A NEMA 5-15R outlet needs the part that the plug meets and that houses three live or earthed contacts at 120 V. Datum: centre of the cut-out on the panel's outer face, z outward. The cut-out is 26.1 mm square before paint, its +x +y corner clipped by 1.8 mm. A cap closes the part at z = -19.6; its pocket is 22.7 x 23.8 mm, and its snap arms run forward beside the two x sides.

Blade contacts stand at x = ±6.35, y = 5.95, each 7.6 x 8 mm; the earth contact at y = -5.95 is 4.8 mm deep in y and opens to 9.9 mm in x. They reach z = -0.7 at most. Their flat roots, 4.3 wide and 0.91 thick, lie on the cap and run out in y by 5.2 mm (blades) and 3.6 mm (earth) each way, then bend back on the -y side. Plugs push with 150 N and pull with 67 N. Yearly need: 180,000.

Live parts call for a flame-retardant insulator, and the number for a mould, so this is injection-moulded V0 polycarbonate with 0.5 degrees of draft in the shell.

The face is 28 mm square and 3 mm thick. Its rim overlaps the cut-out by about 1 mm all round, so a 150 N push bears on the panel at 1.5 MPa. A 25.8 mm spigot with the same clipped corner keys it.

Behind it, a 22.5 x 23.6 mm shell fits the cap's pocket with 0.1 mm to spare on each side. Ribs of 1.2 mm part the three contact rooms, and further pockets core out what would be thick plastic. The earth room is 10.8 mm wide, so its leaves can spread. Recesses 0.91 mm deep in the shell's end take the contacts' roots, which the shell then holds against a plug's pull.

The slots are 2.2 mm wide, 7.2 long for line and 8.7 for neutral, with 0.7 mm lead-ins.

The part in FreeCAD (millimetres):

```python
"""Outlet face."""

import math

import FreeCAD as App
import Part
from FreeCAD import Vector

FACE, FACE_T, LEAD_IN = 28, 3, 0.7
BLADE_X, PIN_Y = 12.7 / 2, 11.9 / 2
SLOT_W, LINE_SLOT, NEUTRAL_SLOT, EARTH_HOLE = 2.2, 7.2, 8.7, 5.4
SPIGOT, SPIGOT_H, KEY = 25.8, 1, 1.8  # one corner of spigot and cut-out is clipped, so that an outlet goes in one way only
PLAY = 0.2
SHELL_W, SHELL_H, SHELL_D, SHELL_R, RIB, DRAFT = 22.5, 23.6, 19.6, 1.2, 1.2, 0.5  # at the shell's open end
BLADE_ROOM, EARTH_ROOM, ROOM_PLAY, ROOM_R, LEDGE = 7.8, 10.8, 0.6, 0.4, 0.6  # a contact's root lies under a ledge at each end of its room
CONTACT_T = 0.91
BLADE_W, EARTH_W = 8, 4.8  # the contacts' widths
NECK_W = 4.3  # a blade contact's root: the flat between the leaves
POLES = {"line": (BLADE_W, BLADE_X, PIN_Y), "neutral": (BLADE_W, -BLADE_X, PIN_Y), "earth": (EARTH_W, 0, -PIN_Y)}


def keyed_square(side):
    """Corners of an outlet's spigot or cut-out."""
    h = side / 2
    return [(-h, -h), (h, -h), (h, h - KEY), (h - KEY, h), (-h, h)]


def root_end(width):
    """A contact's root is flat so far to each side of its middle; then the tab bends down."""
    return width / 2 + ROOM_PLAY + LEDGE


def rectangle(x0, y0, x1, y1):
    """Corners of a rectangle, counterclockwise."""
    return [(x0, y0), (x1, y0), (x1, y1), (x0, y1)]


def rounded(corners, radius, z, inset=0):
    """Wire through counterclockwise corners, rounded and then moved inwards by the inset."""
    points = [Vector(x, y, z) for x, y in corners]
    arcs = []
    for i, point in enumerate(points):
        before = (point - points[i - 1]).normalize()
        after = (points (i + 1) if False else points[(i + 1) % len(points)]) - point
        after.normalize()
        n1, n2 = Vector(-before.y, before.x, 0), Vector(-after.y, after.x, 0)
        side = 1 if before.cross(after).z > 0 else -1  # -1 at an inward corner
        centre = point + (n1 + n2) * (side * radius / (1 + n1.dot(n2)))
        reach = -side * (radius - side * inset)
        middle = (n1 + n2).normalize()
        arcs.append((centre + n1 * reach, centre + middle * reach, centre + n2 * reach))
    edges = []
    for i, (start, middle, end) in enumerate(arcs):
        edges.append(Part.Arc(start, middle, end).toShape())
        edges.append(Part.LineSegment(end, arcs[(i + 1) % len(arcs)][0]).toShape())
    return Part.Wire(edges)


def drafted(corners, radius, z, height, draft):
    """Rounded prism that narrows upwards by the draft angle."""
    inset = height * math.tan(math.radians(draft))
    return Part.makeLoft([rounded(corners, radius, z), rounded(corners, radius, z + height, inset)], True, True)


def top_edges(shape):
    """Edges that lie in the front of the face."""
    return [edge for edge in shape.Edges if edge.CenterOfMass.z > FACE_T - 1e-4]


inner_x, inner_y = BLADE_X + BLADE_ROOM / 2, PIN_Y + BLADE_W / 2 + ROOM_PLAY
blade_rib, earth_rib = (PIN_Y - width / 2 - ROOM_PLAY - RIB / 2 for width in (BLADE_W, EARTH_W))

face = drafted(rectangle(-FACE / 2, -FACE / 2, FACE / 2, FACE / 2), 0.8, 0, FACE_T, 2 * DRAFT)
face = face.makeChamfer(0.4, top_edges(face))

spigot = Part.Face(rounded(keyed_square(SPIGOT), 0.5, 0)).extrude(Vector(0, 0, -SPIGOT_H))

shell = rectangle(-SHELL_W / 2, -SHELL_H / 2, SHELL_W / 2, SHELL_H / 2)
face = face.fuse(spigot).fuse(drafted(shell, SHELL_R, -SHELL_D, SHELL_D, -DRAFT)).removeSplitter()

# a room for each contact, and four that core the rest out
blade_wall = BLADE_X - (BLADE_ROOM + RIB) / 2
earth_wall = (EARTH_ROOM + RIB) / 2
blade_y, earth_y = blade_rib + RIB / 2, -earth_rib - RIB / 2
earth_x = earth_wall - RIB / 2
ledge_y = LEDGE - PIN_Y - root_end(EARTH_W)  # the ledge on the earth contact's tab side
rooms = [
    rectangle(-inner_x, blade_y, -blade_wall - RIB / 2, inner_y),
    rectangle(-blade_wall + RIB / 2, blade_y, blade_wall - RIB / 2, inner_y),
    rectangle(blade_wall + RIB / 2, blade_y, inner_x, inner_y),
    rectangle(-inner_x, -earth_rib + RIB / 2, inner_x, blade_rib - RIB / 2),
    rectangle(-inner_x, -inner_y, -earth_wall - RIB / 2, earth_y),
    [
        (-earth_x, -inner_y),
        (-RIB, -inner_y),
        (-RIB, ledge_y),
        (RIB, ledge_y),
        (RIB, -inner_y),
        (earth_x, -inner_y),
        (earth_x, earth_y),
        (-earth_x, earth_y),
    ],
    rectangle(earth_wall + RIB / 2, -inner_y, inner_x, earth_y),
]
for room in rooms:
    face = face.cut(drafted(room, ROOM_R, -SHELL_D, SHELL_D, DRAFT))

for width, x, y in POLES.values():  # seats: the base shuts each contact's root in without end play
    length = 2 * (root_end(width) + CONTACT_T)
    corner = Vector(x - (NECK_W + PLAY) / 2, y + root_end(width) + PLAY / 2 - length, -SHELL_D)
    face = face.cut(Part.makeBox(NECK_W + PLAY, length, CONTACT_T, corner))

# NEMA 5-15R
earth_r = EARTH_HOLE / 2
for x, slot in ((-BLADE_X, NEUTRAL_SLOT), (BLADE_X, LINE_SLOT)):
    face = face.cut(Part.makeBox(SLOT_W, slot, FACE_T, Vector(x - SLOT_W / 2, PIN_Y - slot / 2, 0)))
left, right = Vector(-earth_r, -PIN_Y, 0), Vector(earth_r, -PIN_Y, 0)
down = Vector(0, -earth_r, 0)
earth = Part.Wire(
    [
        Part.Arc(left, Vector(0, earth_r - PIN_Y, 0), right).toShape(),
        Part.LineSegment(right, right + down).toShape(),
        Part.LineSegment(right + down, left + down).toShape(),
        Part.LineSegment(left + down, left).toShape(),
    ]
)
face = face.cut(Part.Face(earth).extrude(Vector(0, 0, FACE_T))).removeSplitter()

slot_edges = [
    edge
    for edge in top_edges(face)
    if max(abs(edge.CenterOfMass.x), abs(edge.CenterOfMass.y)) < SHELL_W / 2
]
face = face.makeChamfer(LEAD_IN, slot_edges)

result = face
Part.show(result)
```
